A servo gearhead takes its input through this small central gear, which drives three planets at once. The planets aren't perfectly placed, and they should still share the load.

Requirements, measured from the end face of the driving hub:

- Hub: 15 mm outside, with a 7 mm bore 17 mm deep. The gear must run true in it and never slip.
- Planets: 44 teeth, module 0.5, 20 degrees, shift -0.4, at 13.75 mm centre distance, from 15.4 to 23.4 mm. This leaves 11 teeth for the sun.
- From 1.8 to 26 mm it runs inside a 10 mm hole.
- It slides into mesh endwise, unseen.
- 1.5 N m peak, reversing, at 6,000 rpm, in grease.
- 1,000 a year.

Eleven teeth would be undercut below a shift of about 0.36, so I use +0.4, which also matches the planets' -0.4. The tips come out at 6.9 mm.

The gear is turned and hobbed from 16MnCr5, then case hardened to only 0.08 mm, so the small teeth keep a tough core. The stem is ground to 7.02 mm and pressed into the hub up to a 9 mm collar.

Between collar and teeth I leave a neck of 4.5 mm. It lies below the 4.65 mm root circle, so the hob runs out freely. It also bends: at about 2,000 N/mm (3EI/L³ over 18.6 mm), 0.01 mm of planet error costs some 20 N, against 182 N on each mesh. Its shear at peak torque is 84 MPa, and a 1.5 mm fillet eases it into the collar.

The teeth are 8.5 mm wide, to cover the planets' 8, and their free end is chamfered for entry.

The part in build123d (millimetres):

```python
"""Sun gear. Cut on its own stem, with a neck for the hob to run out; z = 0 is the collar's seat."""

import math
from build123d import *

COVER_H = 29.5
PLATE_T = 6
BRAKE_HOUSING_L = 34.5
BODY_L = 110
FLANGE_T = 6.5
ADAPTER_L = 30
INPUT_L = 15
OUTPUT_L = 38.5
Z_ENCODER_PLATE = COVER_H
Z_BRAKE_HOUSING = Z_ENCODER_PLATE + PLATE_T
Z_REAR_PLATE = Z_BRAKE_HOUSING + BRAKE_HOUSING_L
Z_BODY = Z_REAR_PLATE + PLATE_T
Z_FLANGE = Z_BODY + BODY_L
Z_ADAPTER = Z_FLANGE + FLANGE_T
Z_INPUT = Z_ADAPTER + ADAPTER_L
Z_OUTPUT = Z_INPUT + INPUT_L
Z_FACE = Z_OUTPUT + OUTPUT_L
LEAD_IN = 0.5
PRESS = 0.02  # interference of a small press fit
OUTPUT_BEARING = (17, 40, 12)  # 6203: bore, outside, width
PILOT_H = 2.5
BEARING_SINK = 1
ACCESS_Z = 10
MODULE, PRESSURE_ANGLE = 0.5, 20
SUN_TEETH = 11
SHIFT = 0.4  # on the sun, and taken off planets and ring
TOOTH_H, ROOT_ROUND = 2.25 * MODULE, 0.3 * MODULE
SUN_TIP_D = MODULE * (SUN_TEETH + 2 + 2 * SHIFT)
FACE_W, TOOTH_END = 8, 0.5  # the entry ends of all teeth are chamfered, to slide into mesh
CARRIER_T = 6
THRUST_WASHER = (8, 14, 0.5)
PLANET_PLAY = 0.2
CAGE_H = FACE_W + 2 * THRUST_WASHER[2] + PLANET_PLAY
SPACER_L = 4.5
Z_OUTPUT_BEARING = Z_FACE + PILOT_H - BEARING_SINK - OUTPUT_BEARING[2]
Z_CARRIER = Z_OUTPUT_BEARING - SPACER_L - CARRIER_T
Z_CAGE = Z_CARRIER - CAGE_H
Z_PLANET = Z_CAGE + (CAGE_H - FACE_W) / 2
HUB_CLAMP_L = 12
HUB_L = 34.5
STEM_D, STEM_L, SUN_COLLAR_D, SUN_COLLAR_T, SUN_W = 7, 8.5, 9, 0.8, 8.5
SUN_NECK_D, SUN_NECK_R = 4.5, 1.5  # a slender neck lets the sun centre itself between the planets
Z_HUB = Z_ADAPTER + ACCESS_Z - HUB_CLAMP_L / 2
Z_SUN = Z_HUB + HUB_L
SUN_TOP = Z_PLANET + (FACE_W + SUN_W) / 2 - Z_SUN


def on_circle(radius, angles):
    return [(radius * math.cos(math.radians(a)), radius * math.sin(math.radians(a))) for a in angles]


def around(radius, count, start=0):
    """Evenly spaced places on a circle."""
    return on_circle(radius, [start + 360 * k / count for k in range(count)])


def stepped(start, *steps):
    """A turned outline as (diameter, z) points, rising from z = start. Each step is (diameter, z of its end, chamfer at its start, chamfer at its end); a bore's chamfers are negative."""
    points = []
    for d, end, first, last in steps:
        points += [(d - 2 * first, start), (d, start + abs(first))] if first else [(d, start)]
        points += [(d, end - abs(last)), (d - 2 * last, end)] if last else [(d, end)]
        start = end
    return [p for p, before in zip(points, [None] + points) if before is None or math.dist(p, before) > 1e-6]


def section(outside, bore=None):
    """The half section between two turned outlines, to revolve about z."""
    bore = bore or [(0, outside[0][1]), (0, outside[-1][1])]
    with BuildSketch(Plane.XZ) as half:
        Polygon(*[(d / 2, z) for d, z in outside + bore[::-1]], align=None)
    return half.sketch


def gear_flank(teeth, shift, low, high, thinning=0):
    """An involute flank from radius low to high, as (radius, angle from the tooth's middle)."""
    pressure = math.radians(PRESSURE_ANGLE)
    pitch_r = MODULE * teeth / 2
    base_r = pitch_r * math.cos(pressure)
    half = (MODULE * (math.pi / 2 + 2 * shift * math.tan(pressure)) - thinning) / (2 * pitch_r) + math.tan(pressure) - pressure
    start = max(low, base_r)
    flank = [(low, half)] if low < base_r else []
    for k in range(4):
        r = start + (high - start) * k / 3
        roll = math.acos(base_r / r)
        flank.append((r, half - math.tan(roll) + roll))
    return flank


def gear_flanks(teeth, flank):
    """The rising and the falling flank of every tooth in turn, as (x, y) points; the first tooth lies on +x."""
    sides = []
    for k in range(teeth):
        middle = 2 * math.pi * k / teeth
        sides.append([(r * math.cos(middle - a), r * math.sin(middle - a)) for r, a in flank])
        sides.append([(r * math.cos(middle + a), r * math.sin(middle + a)) for r, a in flank[::-1]])
    return sides


def gear_outline(teeth, flank, z=0, hobbed=True):
    """Hobbed teeth have round roots."""
    sides = [[Vector(x, y) for x, y in side] for side in gear_flanks(teeth, flank)]
    flanks = [Edge.make_spline(side) for side in sides]
    roots = around(flank[0][0] - ROOT_ROUND, teeth, 180 / teeth)
    lands = [
        Edge.make_three_point_arc(side[-1], roots[k // 2], following[0]) if hobbed and k % 2 else Edge.make_line(side[-1], following[0])
        for k, (side, following) in enumerate(zip(sides, sides[1:] + sides[:1]))
    ]
    with BuildSketch(Plane.XY.offset(z)) as outline:
        make_face(flanks + lands)
    return outline.sketch


SUN_FLANK = gear_flank(SUN_TEETH, SHIFT, SUN_TIP_D / 2 - TOOTH_H + ROOT_ROUND, SUN_TIP_D / 2)


def cut_teeth(teeth, flank, z, width):
    """Hobs the tooth gaps into the blank being built."""
    with BuildSketch(Plane.XY.offset(z)) as gaps:
        Circle(MODULE * teeth)
        add(gear_outline(teeth, flank), mode=Mode.SUBTRACT)
    extrude(gaps.sketch, amount=width, dir=(0, 0, 1), mode=Mode.SUBTRACT)


SUN_BLANK = stepped(-STEM_L, (STEM_D + PRESS, 0, LEAD_IN, 0), (SUN_COLLAR_D, SUN_COLLAR_T, 0, 0), (SUN_NECK_D, SUN_TOP - SUN_W, 0, 0), (SUN_TIP_D, SUN_TOP, 0, TOOTH_END))

# The honed flanks fall away by 0.003 toward the neck, against the wind-up at peak torque; they are drawn straight
with BuildPart() as sun:
    revolve(section(SUN_BLANK), Axis.Z)
    fillet(sun.edges().filter_by(GeomType.CIRCLE).filter_by_position(Axis.Z, SUN_COLLAR_T, SUN_COLLAR_T).sort_by(SortBy.RADIUS)[0], SUN_NECK_R)
    cut_teeth(SUN_TEETH, SUN_FLANK, SUN_TOP - SUN_W, SUN_W)

result = sun.part
```
